Three capacitive keys and some lamps lie above the nose of a floor robot, and this part covers them. Datum: robot's middle, y rearward, z above ground.
- Deck at z 67.5, with a 1 mm touch board on it. Keys at x −22, 0 and 22, y −113; the lamps must show.
- Buzzer at (−35, −111).
- Room ahead: radius 142, cut back at the nose to an arc through (±37, −138) and (0, −134). Room behind: y −69.5 up to x ±71, then a line to (±98, −100.6).
- 2.2 mm screws from below at (±80, −92) and (±52, −121); seats at z 64.5.
- Lid hinge arms at x ±66, 6 wide, with 4 mm pins along y −92, z 67.5, reaching 5.9 to each side. Hold the pins down, and stop the arms at z 70.9 when the lid is open.
- 100,000 a year.

Lamps have to shine through a cover that otherwise hides the board, so the panel is moulded in tinted polycarbonate. Its top is 2 mm thick and lies at z 72.9. That puts the underside at 70.9, where the open lid's arms come to rest.

Between board and top there would be 2.4 mm of air, which weakens capacitive sensing. A solid pad of 9 mm under each key fills it to within 0.1 mm, and the pads also keep the board down.

Four bosses reach through the deck to the screw seats at z 64.5, so no screw shows from above. Beside each hinge arm two ribs with half-round seats of 4.2 mm close over the pins. The lid therefore needs no hinge screws. The rear skirt is notched 7 mm wide to let each arm through, and a 1.5 mm hole passes the buzzer's sound.

The model, in FreeCAD:

```python
"""Touch panel."""

import FreeCAD as App
import Part
from FreeCAD import Vector
from math import hypot, radians, sqrt, tan

LEFT, RIGHT = SIDES = (1, -1)


def pair(x, y):
    return [(x, y), (-x, y)]


DRAFT = 0.6  # of bores
R_STEP = 140.7
DECK = 67.5
SMALL_PILOT = 1.75
SMALL_BOSS = 4.4
LID_WALL = 2
PANEL_REAR, PANEL_CORNER, PANEL_NOSE, PANEL_NOSE_X, PANEL_TOP = (71, -70.3), (98, -100.9), -132, 37.5, 72.9
SOUND_HOLE = (-35, -111)
PANEL_SCREWS = [*pair(80, -92), *pair(52, -121)]
PANEL_SEAT = 64.5
KEYS, KEY_D = [(-22, -113), (0, -113), (22, -113)], 9
HINGE_X = 66
HINGE_Y = -92
HINGE_W = 6
HINGE_PIN = 4
TOUCH_T = 1


def polygon(points, z):
    """A closed wire through corners (x, y) at height z."""
    return Part.makePolygon([Vector(x, y, z) for x, y in (*points, points[0])])


def block(x0, x1, y0, y1, z0, z1, draft):
    """A rectangle at z0, drawn to z1; it narrows by the draft on its way."""
    wires = []
    for z in (z0, z1):
        t = abs(z - z0) * tan(radians(draft))
        wires.append(polygon([(x0 + t, y0 + t), (x1 - t, y0 + t), (x1 - t, y1 - t), (x0 + t, y1 - t)], z))
    return Part.makeLoft(wires, True, True)


def posts(places, d, root, tip, draft=0.6):
    """Round bosses that hang from their root and measure d at their tip."""
    height = root - tip
    return [Part.makeCone(d / 2, d / 2 + height * tan(radians(draft)), height, Vector(x, y, tip)) for x, y in places]


def pilots(places, d, mouth, bottom, draft=0):
    """Holes with a lead-in, for screws, pins and pegs; a drafted one measures d halfway down."""
    lead, taper = 0.3, (bottom - mouth) / 2 * tan(radians(draft))
    holes = []
    for x, y in places:
        holes.append(Part.makeCone(d / 2 + taper + lead, d / 2 + taper, lead, Vector(x, y, mouth)))
        holes.append(Part.makeCone(d / 2 + taper, d / 2 - taper, bottom - mouth - lead, Vector(x, y, mouth + lead)))
    return holes


def before_rear(t, z):
    """The outline of all that lies before the panel's rear edge, moved in by t."""
    run = (PANEL_CORNER[1] - PANEL_REAR[1]) / (PANEL_CORNER[0] - PANEL_REAR[0])
    rear, front = PANEL_REAR[1] - t, -170
    x_rear, x_front = (PANEL_REAR[0] + (y - PANEL_REAR[1] + t * hypot(1, run)) / run for y in (rear, front))
    return polygon([(x_rear, rear), (-x_rear, rear), (-x_front, front), (x_front, front)], z)


def panel_form(t):
    """The panel's round front, cut back at the nose and along the rear edge; its walls lean in by 2 degrees."""
    inset = 0.75 * t
    z0, z1 = DECK - (1 if t else 0), PANEL_TOP - t
    height = z1 - z0
    taper = height * tan(radians(2))

    r = R_STEP - inset
    nose_y = PANEL_NOSE + inset
    rise = nose_y + sqrt(r**2 - PANEL_NOSE_X**2)
    nose_r = (PANEL_NOSE_X**2 + rise**2) / (2 * rise)

    deck = Part.makeCone(r, r - taper, height, Vector(0, 0, z0))
    nose = Part.makeCone(nose_r, nose_r + taper, height, Vector(0, nose_y - nose_r, z0))
    front = Part.makeLoft([before_rear(inset, z0), before_rear(inset + taper, z1)], True, True)
    form = deck.common(front).cut(nose).Solids[0]
    if not t:
        form = form.makeChamfer(0.6, [e for e in form.Edges if e.CenterOfMass.z > PANEL_TOP - 0.01])
    return form


under = PANEL_TOP - LID_WALL
panel = panel_form(0).cut(panel_form(LID_WALL))
panel = panel.cut(Part.makeCylinder(1.5 / 2, LID_WALL, Vector(*SOUND_HOLE, under)))

# Key pads, which keep the touch board on its pegs, hinge caps and screw bosses
panel = panel.multiFuse(posts(KEYS, KEY_D, under, DECK + TOUCH_T + 0.1, 2))
for x in (HINGE_X, -HINGE_X):
    caps = []
    for way in SIDES:
        cap_x = x + way * (HINGE_W / 2 + 1.6)
        caps.append(block(cap_x - 1.2, cap_x + 1.2, HINGE_Y - 3.4, HINGE_Y + 3.4, under, DECK, 1))
    panel = panel.multiFuse(caps)
    pin = Part.makeCylinder((HINGE_PIN + 0.2) / 2, HINGE_W + 6.4, Vector(x - HINGE_W / 2 - 3.2, HINGE_Y, DECK), Vector(1, 0, 0))
    panel = panel.cut(pin)
    panel = panel.cut(block(x - HINGE_W / 2 - 0.5, x + HINGE_W / 2 + 0.5, PANEL_REAR[1] - 3, PANEL_REAR[1] + 1, DECK, under, 3))
panel = panel.multiFuse(posts(PANEL_SCREWS, SMALL_BOSS, under, PANEL_SEAT))
for hole in pilots(PANEL_SCREWS, SMALL_PILOT, PANEL_SEAT, under, DRAFT):
    panel = panel.cut(hole)

result = panel.removeSplitter()
Part.show(result)
```
